The head frame of a lifting arm has an upright post, and the boom pulls its top outward with 3.3 kN. Tie it back to the elbow hinge. Datum: the hinge's axis and the top face of the frame's upper tube, which is 40 wide and runs from hinge to post. The hinge's boss is 50 across and stands 22 above that face. The post's near side is 345 from the axis; it is 40 wide and ends 166 above the face. The boom's pivot lies 144 above the face. A hose clamp with one M3 screw should sit on top of your part, about 70 from the axis, to keep a hose over the hinge. Joined for good. The yearly number is 120.

To keep the post from bending, the tie should meet it at the pivot's height. A slope of 24 degrees, starting low on the boss, brings the centre line to the post 141 above the face, within 3 mm of the pivot. The pull along it is 3.3 / cos 24 = 3.6 kN.

I use 40 x 40 x 4 box section in S355, as wide as the post and the upper tube. At about 550 mm² the pull is only 7 MPa; the width is there for the welds, and the wall holds the M3 thread.

Both ends are sawn at 24 degrees, so that they stand upright against boss and post. The boss is round, so the flat end touches it only along a line, with 10 mm of gap at the tube's sides, and isn't welded to it. Near the boss the tube would run into the upper tube. There its underside is milled to a level seat, about 50 long, that lies on the upper tube's face and is welded to it. This weld passes the pull to the upper tube, and so to the boss; 3.6 kN is little for some 100 mm of weld along the two sides. The clamp's hole is in the top wall, 51 from the end at the boss.

CAD program (CadQuery, mm):

```python
"""Diagonal. The origin is on the tube's centre line at the boss, 25 from the hinge's axis and 1 below the upper tube's top face.
x runs along the tube, which slopes up to the post at 24 degrees when fitted. ELBOW_TOP, UPPER_Z and DIAGONAL_Z are heights from the floor."""

import math
import cadquery as cq


def sin(a):
    return math.sin(math.radians(a))


def cos(a):
    return math.cos(math.radians(a))


BOSS = 50
HINGE_GAP = 5
FRAME_TUBE = (40, 50, 4)
LIGHT_TUBE = (40, 40, 4)
ELBOW_TOP = 2515
POST_X = 345
UPPER_Z = ELBOW_TOP + HINGE_GAP + FRAME_TUBE[1] / 2
DIAGONAL_SLOPE, DIAGONAL_Z = 24, 2569  # its centre line at the boss
DIAGONAL_L = (POST_X - BOSS / 2) / cos(DIAGONAL_SLOPE)
DIAGONAL_SEAT = UPPER_Z + FRAME_TUBE[1] / 2 - DIAGONAL_Z
DIAGONAL_CLAMP = 60  # on its top, where it keeps the supply hose over the elbow's axis
CLAMP_SCREW = 3


def box_section(width, height, wall, length):
    outer = cq.Workplane("YZ").rect(width, height).extrude(length).edges("|X").fillet(1.5 * wall)
    inner = (
        cq.Workplane("YZ")
        .rect(width - 2 * wall, height - 2 * wall)
        .extrude(length)
        .edges("|X")
        .fillet(0.5 * wall)
    )
    return outer.cut(inner)


# The tube's side view, drawn past its top and bottom faces
reach = LIGHT_TUBE[1]
lean = reach * sin(DIAGONAL_SLOPE) / cos(DIAGONAL_SLOPE)  # the sawn ends' top edges are further on
side = (
    cq.Workplane("XZ")
    .polyline([
        (DIAGONAL_SEAT * sin(DIAGONAL_SLOPE), DIAGONAL_SEAT * cos(DIAGONAL_SLOPE)),
        (lean, reach),
        (DIAGONAL_L + lean, reach),
        (DIAGONAL_L - lean, -reach),
        ((DIAGONAL_SEAT + reach * cos(DIAGONAL_SLOPE)) / sin(DIAGONAL_SLOPE), -reach),  # lies on the upper tube
    ])
    .close()
    .extrude(LIGHT_TUBE[0], both=True)
)

screw_hole = (
    cq.Workplane("XY", origin=(DIAGONAL_CLAMP, 0, 0))
    .circle(CLAMP_SCREW / 2)
    .extrude(LIGHT_TUBE[1])
)  # M3

tube = box_section(*LIGHT_TUBE, DIAGONAL_L + LIGHT_TUBE[1]).intersect(side).cut(screw_hole)

result = tube
```
